Design the bracket that holds a small camera and lets it tilt by hand on a robot's post. Datum is the tilt axis; x is across and z up, with the camera looking forward.

The camera board is 25 x 24 mm, centred 3.5 above the axis. M2 screws pass through it at x = ±10.5, z = -6.2 and 6.3, into nuts 4 across flats and 1.6 thick behind the bracket. A spacer the size of the board lies between; its back is 6.8 ahead of the axis.

The post has two ears, 31.5 apart inside, and a flat face 6 behind the axis. An M2.5 thumb screw comes through each ear, with its thread starting at x = ±15.55, and squeezes ear and bracket together to hold the tilt. Someone may pull the lens, 25 ahead of the axis, with 20 N. Quantity: 3,000 a year.

The bracket is a plate the size of the camera board with two ears folded back to the tilt axis. It is 1.5 mm 5052-H32, laser-cut, folded and anodised.

The ears are 31 mm over their outsides, which leaves 0.25 mm a side in the post. It slides in easily, and the thumb screws close the gap. They are 8 mm high and rounded about the axis, so they turn 2 mm clear of the post's face. Broken edges help them enter.

Each ear is tapped M2.5 through its full 1.5 mm, about three turns, enough for a finger-tight screw. Both are drilled and tapped in one jig after folding, so that the axis is straight.

Under 20 N sideways each ear takes 10 N about 5.3 mm from the plate: 53 / 3 = 18 MPa in its 8 x 1.5 mm section. The lens's lever adds 20 x 25 / 31 = 16 N along each ear, only 1.3 MPa. Closing the gap bends the ears more: ears and plates of bracket and post together give roughly 0.005 mm per newton, so 0.25 mm takes some 50 N, and 50 x 5.3 / 3 = 88 MPa. All three make about 107 MPa, and 5052-H32 yields at about 190. The plate's back lies 5.3 mm ahead of the axis, which leaves room for the nuts.

The part in build123d (millimetres):

```python
"""Camera carrier."""

import math
from build123d import *

T = 1.5  # sheet
BEND_R = 1.5
OUT_R = BEND_R + T
CLEAR_M2 = 2.2
EDGE_BREAK = 0.3
CAM_W, CAM_H, CAM_R, CAM_MID = 25, 24, 1, 3.5
CARRIER_BACK, CARRIER_EAR_H = -5.3, 8
CARRIER_X = CAM_W / 2 + OUT_R  # outside its ears: 0.25 a side clear of the post's, a gap that the thumb screws spring shut
CAM_HOLES = [(x, z) for z in (-6.2, 6.3) for x in (-10.5, 10.5)]
THUMB_M = 2.5
CUT = Mode.SUBTRACT


def outline(plane, points):
    with BuildSketch(plane) as sketch:
        with BuildLine():
            Polyline(*points, close=True)
        make_face()
    return sketch.sketch


def ear_edge(r, way):
    """What deburring takes off both faces of an ear's round end."""
    with BuildPart() as edge:
        for face in (-T / 2, T / 2):
            corner = [(r - EDGE_BREAK, face), (r, face), (r, face - math.copysign(EDGE_BREAK, face))]
            revolve(outline(Plane.XZ, corner), Axis.Z, way * 180)
    return edge.part


def ears(half_inside, back, way, height, pivot):
    """Two ears folded from a plate whose outer face is at y = back, toward way, and rounded about pivot (y, z). Their broken edges lead them in between the post's ears."""
    y, z = pivot
    reach = abs(y - back) + height / 2
    with BuildPart() as pair:
        with BuildSketch(Plane.XY.offset(z)):
            with Locations((0, back + way * reach)):
                RectangleRounded(2 * (half_inside + T), 2 * reach, OUT_R)
                RectangleRounded(2 * half_inside, 2 * (reach - T), BEND_R, mode=CUT)
        extrude(amount=height / 2, both=True)
        with BuildSketch(Plane.YZ):
            with Locations(pivot):
                Circle(height / 2)
            with Locations(((y + back) / 2, z)):
                Rectangle(abs(y - back), height)
        extrude(amount=half_inside + T, both=True, mode=Mode.INTERSECT)
        for side in (-1, 1):
            with Locations(Location((side * (half_inside + T / 2), y, z), (0, 90, 0))):
                add(ear_edge(height / 2, way), mode=CUT)
    return pair.part


def camera_face(y):
    """The outline and holes that camera, spacer and carrier share; it faces forward."""
    with BuildSketch(Plane.XZ.offset(-y)) as face:
        with Locations((0, CAM_MID)):
            RectangleRounded(CAM_W, CAM_H, CAM_R)
        with Locations(*CAM_HOLES):
            Circle(CLEAR_M2 / 2, mode=CUT)
    return face.sketch


with BuildPart() as carrier:
    extrude(camera_face(CARRIER_BACK), amount=T)
    add(ears(CARRIER_X - T, CARRIER_BACK - T, 1, CARRIER_EAR_H, (0, 0)))
    Cylinder(THUMB_M / 2, 2 * CARRIER_X, rotation=(0, 90, 0), mode=CUT)  # tapped for the thumb screws

result = carrier.part
```
